- Leads thermal oil from a pump's riser up into the lower port of a plate evaporator.
- Datum: floor of the evaporator's oil socket. The socket opens level to the rear, bore 18.1, 10 deep.
- Lower end: a bellows with an upright weld end, 18 outside and 15 bore, 104 behind the datum and 331 below it, in the same vertical plane. The bellows takes up the riser's growth.
- Flow: 15 L/min upward. Air must be driven ahead of the oil, and the pipe must drain back to the pump when the loop is emptied.
- 3 bar, −25 to 200 °C, cycled often. Every joint is a possible leak, so as few as possible.
- The pipe is lagged 20 thick afterwards.
- 400 a year, all alike.

Two ends at a right angle in one plane call for one tube with one bend. An elbow would do the same with two more welds, each a place to leak.

I take 304 tube, 18 x 1.5, because it matches the bellows' weld end and fits the socket. In its 15 mm bore 15 L/min runs at 1.4 m/s. Pressure hardly matters: 0.3 x 15 / (2 x 1.5) = 1.5 MPa.

The pipe rises straight from the bellows, turns once and runs level into the socket. It has no crest to trap air and no dip to hold oil.

The bend's radius is 36 mm at the centre line, twice the diameter. The outer wall stretches by 9 / 36, or 25%, which annealed 304 takes well, and a mandrel keeps the bore round. That leaves 295 mm of straight tube below the bend and 66.5 mm after it, of which 8.5 mm go into the socket. Both ends are cut square: the lower one is butt-welded, the upper one welded round the socket's mouth. The upper end stops 1.5 mm short of the socket's floor. With the full 10 mm in the socket it would stand on the floor, and the weld would strain itself as it shrinks.

The part in FreeCAD (millimetres):

```python
"""Delivery pipe. z is up and +y is the rear; the datum, the floor of the oil socket, lies at (-21, 96, 1161)."""

import FreeCAD as App
import Part
from FreeCAD import Vector

LINE_U = 62.5  # from x = 0 sideways to the pump's axis
SHELF_Z = 510
SHELF_T = 2
SHELF_TOP = SHELF_Z + SHELF_T
AXIS_H = 63
PUMP_Y, PUMP_Z = 99, SHELF_TOP + AXIS_H
OUTLET_X = -41.5
OUTLET_AT = 101
OUTLET_H = 85
PIPE_D = 18
PIPE_WALL = 1.5
PIPE_R = 36
WELD_GAP = 1.5  # from the socket's floor to the tube's end, so that the weld can shrink freely
BELLOWS_L = 80
DELIVERY_Y = PUMP_Y + OUTLET_AT
FLOW_Z = PUMP_Z + OUTLET_H
FLOW_L = 90
EVAPORATOR, EVAPORATOR_Y, EVAPORATOR_Z, EVAPORATOR_STUB = (76, 310, 78), -2, 1300, 20
EVAPORATOR_U = LINE_U + OUTLET_X
EVAPORATOR_PORTS = 278
LOW_PORT_Z = EVAPORATOR_Z - EVAPORATOR_PORTS / 2
OIL_PORT_Y = EVAPORATOR_Y + EVAPORATOR[2] + EVAPORATOR_STUB
DELIVERY_PIPE = [
    Vector(-EVAPORATOR_U, DELIVERY_Y, FLOW_Z + FLOW_L + BELLOWS_L),
    Vector(-EVAPORATOR_U, DELIVERY_Y, LOW_PORT_Z),
    Vector(-EVAPORATOR_U, OIL_PORT_Y + WELD_GAP, LOW_PORT_Z),
]


def bent_bar(points, d, r):
    """Round bar that rises along z, then bends towards -y."""
    start, corner, end = points
    enter = corner - Vector(0, 0, r)
    leave = corner - Vector(0, r, 0)
    centre = corner - Vector(0, r, r)
    x_axis = Vector(1, 0, 0)

    section = Part.Face(Part.Wire(Part.makeCircle(d / 2, enter, Vector(0, 0, 1))))
    riser = section.extrude(start - enter)
    bend = section.revolve(centre, x_axis, 90)
    branch = section.rotated(centre, x_axis, 90).extrude(end - leave)
    return riser.multiFuse([bend, branch]).removeSplitter()


outside = bent_bar(DELIVERY_PIPE, PIPE_D, PIPE_R)
bore = bent_bar(DELIVERY_PIPE, PIPE_D - 2 * PIPE_WALL, PIPE_R)

result = outside.cut(bore)
Part.show(result)
```
